Design the pinion that drives the last wrist axis of a painting robot. It turns at up to 250 rpm in a greased case.

z = 0 is the gearbox's mounting face.
- Gearbox shaft: Ø14, free from z 5 to 30, with a 5 × 5 × 20 key centred at z 17.
- Mating wheel: 70 teeth, module 1.5, 20°, each tooth 0.08 mm thin, face from z 25 to 38, centre distance 75 mm. It peaks at 25 N m.
- Case: a pocket of Ø53 down to z 41, then a ball bearing 12 × 24 × 6 for our far end, with room for a shaft end to z 48.

The gearbox shaft should not be bent by the tooth force. Play in the mesh may be 0.16 mm, so the teeth need no finishing after hardening. 40 a year.

The centre distance fixes 30 teeth: (70 + 30) × 1.5 / 2 = 75 mm. The tooth force is 25 / 0.0525 = 476 N, or about 70 MPa at the tooth root.

The pinion is turned and hobbed in 16MnCr5, then case hardened. Each tooth is 0.08 mm thin, as are the wheel's; together that gives the allowed 0.16 mm of play and covers what hardening moves. The teeth are 15 mm wide, 1 mm past the wheel at each side. The hub is 25 mm and the far shoulder 15 mm, both below the tooth roots, so the hob runs out freely.

A 14 mm socket, 26 mm deep, takes the gearbox shaft. It ends in a 20 mm undercut, where the slotted keyway and the grinding wheel run out. The key bears about 51 MPa.

A ground 12 mm journal sits in the case's bearing. The teeth are thus held on both sides, and the gearbox shaft is spared most of the bending.

The model, in FreeCAD:

```python
"""Inner pinion. The gearbox's mounting face, z = 0 in the brief, lies at z = 72 here."""

import math
import FreeCAD as App
import Part
from FreeCAD import Vector

PZ = Vector(0, 0, 1)

# Wrist gearbox
SHAFT = 14
COLLAR = 5
KEY = (5, 5, 20)  # width, height, length
KEY_DEPTH = 3  # in the shaft
MOTOR_PLATE_Z = 72

SPUR_MODULE = 1.5
WRIST_BACKLASH = 0.08
TEETH = 30
back, front = 97, 110
PINION_FLOOR = front + 3  # where the outboard bearings begin
PINION_ROOT, PINION_SOCKET = MOTOR_PLATE_Z + COLLAR, 26
PINION_RELIEF = (20, PINION_ROOT + 1.5 * SHAFT, PINION_ROOT + PINION_SOCKET)  # undercut, in which the keyway and the grinding wheel run out: diameter, from, to


def polar(r, angle, z):
    return Vector(r * math.cos(angle), r * math.sin(angle), z)


def turned(outline):
    """A solid of revolution about z from points (diameter, z)."""
    points = [Vector(d / 2, 0, z) for d, z in outline]
    face = Part.Face(Part.makePolygon(points + points[:1]))
    return face.revolve(Vector(0, 0, 0), PZ, 360)


def half_tooth(module, teeth, r, backlash):
    """Half the angle, in radians, of a 20 degree involute tooth at radius r."""
    pitch_r, alpha = module * teeth / 2, math.radians(20)
    beta = math.acos(min(1, pitch_r * math.cos(alpha) / r))
    return (math.pi * module / 2 - backlash) / (2 * pitch_r) + math.tan(alpha) - alpha - math.tan(beta) + beta


def spur_gaps(module, teeth, z0, z1, backlash):
    """The gaps of a spur gear; a tooth points along +x."""
    pitch_r = module * teeth / 2
    root, tip = pitch_r - 1.25 * module, pitch_r + 1.1 * module
    start = pitch_r * math.cos(math.radians(20))
    flank = [(r, math.pi / teeth - half_tooth(module, teeth, r, backlash)) for r in (start, (start + tip) / 2, tip)]
    left = [polar(r, a, z0) for r, a in flank]
    right = [polar(r, -a, z0) for r, a in reversed(flank)]
    outside = Part.makePolygon([left[-1], Vector(tip + module, 0, z0), right[0]])
    bottom = Part.makePolygon([right[-1], polar(root, -flank[0][1], z0), polar(root, flank[0][1], z0), left[0]])
    edges = [Part.Arc(*left).toShape()] + outside.Edges + [Part.Arc(*right).toShape()] + bottom.Edges
    cutter = Part.Face(Part.Wire(edges)).extrude(PZ * (z1 - z0))
    return [cutter.rotated(Vector(0, 0, 0), PZ, (k + 0.5) * 360 / teeth) for k in range(teeth)]


tip_d = SPUR_MODULE * (TEETH + 2)
gear = turned([
    (0, PINION_ROOT),
    (25 - 2 * 0.5, PINION_ROOT), (25, PINION_ROOT + 0.5),
    (25, back - 1), (tip_d, back - 1),
    (tip_d, front + 1), (15, front + 1),
    (15, PINION_FLOOR), (12, PINION_FLOOR),
    (12, PINION_FLOOR + 6 - 0.5), (12 - 2 * 0.5, PINION_FLOOR + 6),
    (0, PINION_FLOOR + 6),
])
gear = gear.cut(spur_gaps(SPUR_MODULE, TEETH, back - 1, front + 1, WRIST_BACKLASH))

# Reamed bore with its drill point
drill_d, drill_end = 13.75, PINION_ROOT + PINION_SOCKET + 1
bore = turned([
    (0, PINION_ROOT), (SHAFT, PINION_ROOT),
    (SHAFT, PINION_ROOT + PINION_SOCKET), (drill_d, PINION_ROOT + PINION_SOCKET),
    (drill_d, drill_end), (0, drill_end + 0.3 * drill_d),
])
gear = gear.cut(bore)

relief_d, relief_z0, relief_z1 = PINION_RELIEF
gear = gear.cut(Part.makeCylinder(relief_d / 2, relief_z1 - relief_z0, Vector(0, 0, relief_z0)))

keyway_top = SHAFT / 2 - KEY_DEPTH + KEY[1] + 0.3
keyway = Part.makeBox(keyway_top, KEY[0], relief_z0 - PINION_ROOT, Vector(0, -KEY[0] / 2, PINION_ROOT))
gear = gear.cut(keyway)

result = gear.removeSplitter()
Part.show(result)
```
